A microscope's XY stage has a middle plate, the saddle, 374 × 326 mm. Beside it the ball screw drive for the table above needs a support. Datum: middle of the saddle's underside, x along the screw, y to the rear, z up.

- Drive: feet on z = 0; M5 screws at x 237 and −173, each at y 192 and 248.
- Thrust along x at y 220: 360 N, briefly 1,080 N.
- Guide strips hang under the saddle at x ±140 to ±170, as far as y 178.
- Travelling in y, the support passes over a fixed plate, x ±137, top at z −8.
- Read head on z = 0: M3 at x −7.5 and 16.5, y 188. A moving strip passes in front of it at z 0.5.
- A 4 mm vacuum tube rolls out along y 258.
- Cable clamp underneath: M3 at x 190 and 244, y 205.
- Cleanroom, 25 a year.

The drive needs a flat bed beside the saddle, in a gap only 8 mm high. I mill the shelf from 6061 plate and anodise it black; both faces carry features.

- **Thickness:** 6 mm leaves 2 mm over the fixed plate and gives the M5 screws 7.5 turns of thread.
- **Outline:** a tongue 240 wide reaches 55 mm under the saddle, 20 clear of each guide strip. Behind the strips' ends, at y 186, it widens to 447 mm for housing and tail.
- **Fixing:** three M4 screws from below, countersunk, because heads standing proud would use up the 2 mm. The thrust acts 80 mm from their middle. At 1,080 N the outer two, 200 apart, take 1,080 × 80 / 200 = 432 N each across the shelf, besides their share of the thrust.
- **Tube:** a groove 4 wide and 2 deep along the back edge keeps the rolling tube in line.
- The threads for read head and clamp go right through.

The part in CadQuery (millimetres):

```python
"""X drive shelf. x and y start at the saddle's middle, but z at the floor: the saddle's underside, the brief's z = 0, is at 908."""

import cadquery as cq

CLEARANCE = {4: 4.5}
SUNK_HEAD = 1.12  # radius of a countersunk head, in diameters of its screw
HOUSING_LENGTH = 60
HOUSING_FEET = 68
TAIL_LENGTH = 14
NUT_LENGTH = 38
OVERRUN = 5  # from a taught position to the end of a screw's stroke
EXCHANGE_AT = (945, 175)
EXCHANGE_RADIUS = 230
OPTICAL_AXIS = (1350, 215)
STAGE_MIDDLE, STAGE_SIZE, CHUCK_AT = -17, 360, (-39, 160)  # the stage stands at the back of its travel
STAGE_LOADS = OPTICAL_AXIS[0] + CHUCK_AT[0] - EXCHANGE_AT[0] - EXCHANGE_RADIUS  # how far the table runs to meet the exchange arm
STAGE_X_RANGE = (-STAGE_LOADS - OVERRUN, 194)
SADDLE_Z = (908, 919)
SCALE_SIZE = (350, 8, 0.3)
READ_GAP = 0.8
STAGE_BAND, STAGE_BAND_RADIUS = (300, 200), 50  # where the stage's lines are clamped, and the bend of their loop
TUBE_LOOP_Y = 418
TUBE_GROOVE = (4, 2)


def pm(half, middle=0):
    """The two places that lie half to each side of the middle."""
    return (middle - half, middle + half)


X_SHELF_Z = (SADDLE_Z[0] - 6, SADDLE_Z[0])
X_SHELF_SCREWS = [(-100, 150), (100, 150), (0, 120)]

# the drive, as it lies on the saddle
right, drive_y = 250 - STAGE_MIDDLE, 380 - CHUCK_AT[1]
tail = right - HOUSING_LENGTH - NUT_LENGTH - (STAGE_X_RANGE[1] - STAGE_X_RANGE[0])
left = tail - TAIL_LENGTH
front, back = drive_y - HOUSING_FEET / 2, TUBE_LOOP_Y + 5 - CHUCK_AT[1]

bed_screws = [(x, y) for x in (right - HOUSING_LENGTH / 2, tail - TAIL_LENGTH / 2) for y in pm(28, drive_y)]
clamp_x = STAGE_BAND[0] - 2 * STAGE_BAND_RADIUS - STAGE_MIDDLE
band_clamp_screws = [(x, drive_y - 15) for x in pm(27, clamp_x)]
read_head_x = CHUCK_AT[0] + sum(STAGE_X_RANGE) / 2 - STAGE_MIDDLE
read_head_y = STAGE_SIZE / 2 + SCALE_SIZE[2] + READ_GAP
read_head_screws = [(x, read_head_y + 7) for x in pm(12, read_head_x)]

top = cq.Workplane("XY", origin=(0, 0, X_SHELF_Z[1]))
underside = cq.Workplane(cq.Plane(origin=(0, 0, X_SHELF_Z[0]), xDir=(1, 0, 0), normal=(0, 0, -1)))

shelf = (
    cq.Workplane("XY", origin=(0, 0, X_SHELF_Z[0]))
    .polyline([(-120, 108), (120, 108), (120, front), (right, front), (right, back), (left, back), (left, front), (-120, front)])
    .close()
    .extrude(X_SHELF_Z[1] - X_SHELF_Z[0])
    .edges("|Z")
    .edges(cq.selectors.BoxSelector((-121, front - 1, X_SHELF_Z[0]), (121, front + 1, X_SHELF_Z[1])))
    .fillet(6)
)

# the tube's loop unrolls into it, and its fixed run is bonded in
shelf = shelf.cut(
    top.center((left + right) / 2, TUBE_LOOP_Y - CHUCK_AT[1])
    .rect(right - left + TUBE_GROOVE[0], TUBE_GROOVE[0])
    .extrude(-TUBE_GROOVE[1])
)

# countersunk from below; y runs backwards on the underside
shelf = (
    shelf.copyWorkplane(underside)
    .pushPoints([(x, -y) for x, y in X_SHELF_SCREWS])
    .cskHole(CLEARANCE[4], 2 * SUNK_HEAD * 4, 90)
)

# tapped holes
shelf = shelf.copyWorkplane(top).pushPoints(band_clamp_screws + read_head_screws).hole(3)
shelf = shelf.copyWorkplane(top).pushPoints(bed_screws).hole(5)

result = shelf
```
